A pluggable transceiver needs electrical contact between the top of its housing and the ceiling of the host's cage, so that radio noise can't leak out over it.

Take x from the cage stop, z from the module's underside and y from centre, in mm. The housing's collar is 13.06 wide with its top at z 8.425 and its corners rounded at 0.48, and runs back to x 7.1. Each side has a pocket centred at x 5.8, 1.1 long, from z 6.0 to 7.1, about 0.4 deep. A side cover fits outside the collar, with its inner faces 13.31 apart. The cage ceiling is at about z 8.75 when the module sits centrally. In front of x 1.8 the collar's top is 0.15 lower, as room for moving contacts.

It goes on from above, without tools or solder, and must survive 100 insertions. Quantity: 100,000 a year.

The side gap is 0.125 and the piece must stay springy, so it is stainless 301 spring strip, 0.10 thick, cut and bent in a progressive die.

It is a short bridge: a top band with a leg down each side to z 5.3, 13.31 wide outside, so the side cover closes over the legs. A barb in each leg points up and in, and its end at z 7.0 catches under the pocket's top edge at 7.1.

Eight fingers, each 1.22 wide with 0.35 slots between, share the ceiling, so one bent finger opens only a small gap. They are rooted at x 4.65, slope up to a crest at x 2 and fall again towards the tip. The module enters the cage rear end first, so the slope eases the crests in under the ceiling, and the fall keeps the tips from snagging on the way out. The crests reach z 8.88, about 0.13 above the ceiling, and that is their working deflection. Rounded slot roots and finger corners limit cracking.

The part in FreeCAD (millimetres):

```python
"""Finger strip."""

import math

import FreeCAD as App
import Part
from FreeCAD import Vector

WIDTH = 13.55
HEIGHT = 8.55
COVER_T = 0.12
STRIP_T = 0.1
SPRING_R = 4
COLLAR_END = 6.95
ROOT_X, CREST_X, TIP_X, CREST_H, TIP_H, TIP_R = 4.65, 2, 0.55, 0.33, 0.16, 0.3
SLOT = 0.35
TOP_PITCH = 1.57
BARB_IN = 0.35
SLIT = 0.01
LEG_END, LEG_BARB_W, LEG_BARB_ROOT, LEG_BARB_END = 5.3, 0.9, 6, 7
STRIP_W = WIDTH - 2 * COVER_T
LEG_X = (ROOT_X + COLLAR_END) / 2
STRIP_LINE = [(-STRIP_W / 2 + STRIP_T / 2, LEG_END), (-STRIP_W / 2 + STRIP_T / 2, HEIGHT - STRIP_T / 2),
              (STRIP_W / 2 - STRIP_T / 2, HEIGHT - STRIP_T / 2), (STRIP_W / 2 - STRIP_T / 2, LEG_END)]
FINGER_LINE = [(ROOT_X, 0), (ROOT_X - 0.2, 0), (CREST_X, CREST_H), (TIP_X, TIP_H)]
TOP_FINGERS = [((k - 4) * TOP_PITCH + SLOT / 2, (k - 3) * TOP_PITCH - SLOT / 2) for k in range(8)]
SIDES = (1, -1)
XZ = App.Rotation(Vector(1, 0, 0), 90)  # section x, y along X, Z
YZ = App.Rotation(Vector(1, 1, 1), 120)  # section x, y along Y, Z


def normal(direction):
    """The unit vector to the left of a direction in the section."""
    return Vector(-direction.y, direction.x, 0).normalize()


def bent(placement, line, thick, radius):
    """The section of a strip that is bent along a middle line."""
    points = [Vector(x, y, 0) for x, y in line]
    middle_r = radius + thick / 2
    # points of the middle line with their normals: both ends, and three on each bend
    stations = [(points[0], normal(points[1] - points[0]))]
    for before, corner, after in zip(points, points[1:], points[2:]):
        a, b = (corner - before).normalize(), (after - corner).normalize()
        half_turn = a.getAngle(b) / 2
        reach = middle_r * math.tan(half_turn)
        rise = middle_r * (1 / math.cos(half_turn) - 1)
        stations += [(corner - a * reach, normal(a)),
                     (corner + (b - a).normalize() * rise, normal(a + b)),
                     (corner + b * reach, normal(b))]
    stations.append((points[-1], normal(points[-1] - points[-2])))

    left = [p + n * (thick / 2) for p, n in stations]
    right = [p - n * (thick / 2) for p, n in reversed(stations)]
    section = []
    for side, other in ((left, right), (right, left)):
        start = side[0]
        for i in range(1, len(side) - 1, 3):
            section.append(Part.LineSegment(start, side[i]).toShape())
            section.append(Part.Arc(side[i], side[i + 1], side[i + 2]).toShape())
            start = side[i + 2]
        section.append(Part.LineSegment(start, side[-1]).toShape())
        section.append(Part.LineSegment(side[-1], other[0]).toShape())
    face = Part.Face(Part.Wire(section))
    face.Placement = placement
    return face


def finger(edges, thick):
    """A spring finger on the middle plane of its wall, crest toward +z."""
    placement = App.Placement(Vector(0, max(edges), 0), XZ)
    leaf = bent(placement, FINGER_LINE, thick, SPRING_R * thick).extrude(Vector(0, min(edges) - max(edges), 0))
    tip = min(leaf.Faces, key=lambda f: f.CenterOfMass.x)
    corners = [e for e in tip.Edges if abs(e.Vertexes[0].Y - e.Vertexes[-1].Y) < 1e-6]
    return leaf.makeFillet(TIP_R, corners)


def barb_line(root, end):
    """A barb's middle line: how far it stands in from its wall, and its height."""
    return [(0, root), (0, root + 0.2 * (end - root)), (BARB_IN, end)]


def barb(x, y, root, end, width, thick):
    """A tab that is lanced from the wall at y and bent inward."""
    line = [(y - inward * y / abs(y), z) for inward, z in barb_line(root, end)]
    placement = App.Placement(Vector(x - width / 2, 0, 0), YZ)
    return bent(placement, line, thick, SPRING_R * thick).extrude(Vector(width, 0, 0))


strip = bent(App.Placement(Vector(ROOT_X, 0, 0), YZ), STRIP_LINE, STRIP_T, SPRING_R * STRIP_T).extrude(
    Vector(COLLAR_END - ROOT_X, 0, 0))
strip = strip.cut([
    Part.makeCylinder(SLOT / 2, STRIP_T, Vector(ROOT_X, high + SLOT / 2, HEIGHT - STRIP_T))
    for low, high in TOP_FINGERS[:-1]
])
tabs = [finger(edges, STRIP_T).translated(Vector(0, 0, HEIGHT - STRIP_T / 2)) for edges in TOP_FINGERS]
# a barb in each leg
window_w = LEG_BARB_W + 2 * SLIT
strip = strip.cut(
    Part.makeBox(window_w, 2 * WIDTH, LEG_BARB_END + 0.1 - LEG_BARB_ROOT,
                 Vector(LEG_X - window_w / 2, -WIDTH, LEG_BARB_ROOT)))
for side in SIDES:
    tabs.append(
        barb(LEG_X, side * (STRIP_W - STRIP_T) / 2, LEG_BARB_ROOT, LEG_BARB_END, LEG_BARB_W, STRIP_T))

result = strip.fuse(tabs).removeSplitter()
Part.show(result)
```
